- One sheet of the stator stack in a small outer-rotor motor; the stack is about 5 mm high.
- Inside: bonded on a 17.95 mm boss.
- Outside: 22 magnets turn round it, their inner faces at radius 17.75 mm.
- Winding: 24 coils, one on each tooth, 33 turns of 0.25 mm wire, wound in place after the slots get a 0.1 mm resin coat.
- Each tooth of the stack must carry about 14 µWb.
- Up to 3,492 rpm, so the field alternates at 640 Hz.
- 1,500 motors a year.

The field changes 640 times a second, so thin sheet is needed to hold down eddy currents. I use M270-35A, 0.35 mm thick; 14 sheets make 4.9 mm. At 21,000 a year a progressive die pays.

Iron and copper compete for room. A 1.4 mm tooth carries 14 µWb at 14 / (1.4 × 4.9) = 2.0 T, which is saturated. A wider tooth would take space from the wire. The teeth have parallel sides, so the flux density is even along them.

The outside is 35 mm, which leaves a 0.25 mm air gap. Shoes spread each tooth toward the magnets and keep the coil in. Between them a 1.2 mm mouth, 1.0 mm after coating, lets the wire through. Behind the slots 2.0 mm of iron joins the teeth, more than the flux needs. The 18 mm bore leaves a thin glue gap, and the slot corners are rounded to 0.2 mm.

The model, in CadQuery:

```python
"""Lamination."""

import math
import cadquery as cq

STATOR_D = 35
STATOR_BORE = 18
SLOTS = 24
LAMINATION_T = 0.35
TOOTH_W, SLOT_FOOT, SLOT_HEAD, SHOE_R, SLOT_MOUTH, SLOT_CORNER = 1.4, 11, 16.5, 16.9, 1.2, 0.2


def slot_outline():
    """One winding slot about +X, between two parallel-sided teeth: (x, y)."""
    half = math.radians(180 / SLOTS)
    wall = [(s * math.cos(half) + TOOTH_W / 2 * math.sin(half), s * math.sin(half) - TOOTH_W / 2 * math.cos(half)) for s in (SLOT_FOOT, SLOT_HEAD)]
    side = [*wall, (SHOE_R, SLOT_MOUTH / 2), (STATOR_D / 2 + 1, SLOT_MOUTH / 2)]
    return [(x, -y) for x, y in side] + [(x, y) for x, y in reversed(side)]


slot = (
    cq.Workplane("XY")
    .polyline(slot_outline())
    .close()
    .extrude(LAMINATION_T)
    .edges("|Z")
    .fillet(SLOT_CORNER)
)
slots = (
    cq.Workplane("XY")
    .polarArray(0, 180 / SLOTS, 360, SLOTS)
    .eachpoint(lambda loc: slot.val().moved(loc))
)

lamination = (
    cq.Workplane("XY")
    .circle(STATOR_D / 2)
    .circle(STATOR_BORE / 2)
    .extrude(LAMINATION_T)
    .cut(slots)
)

result = lamination
```
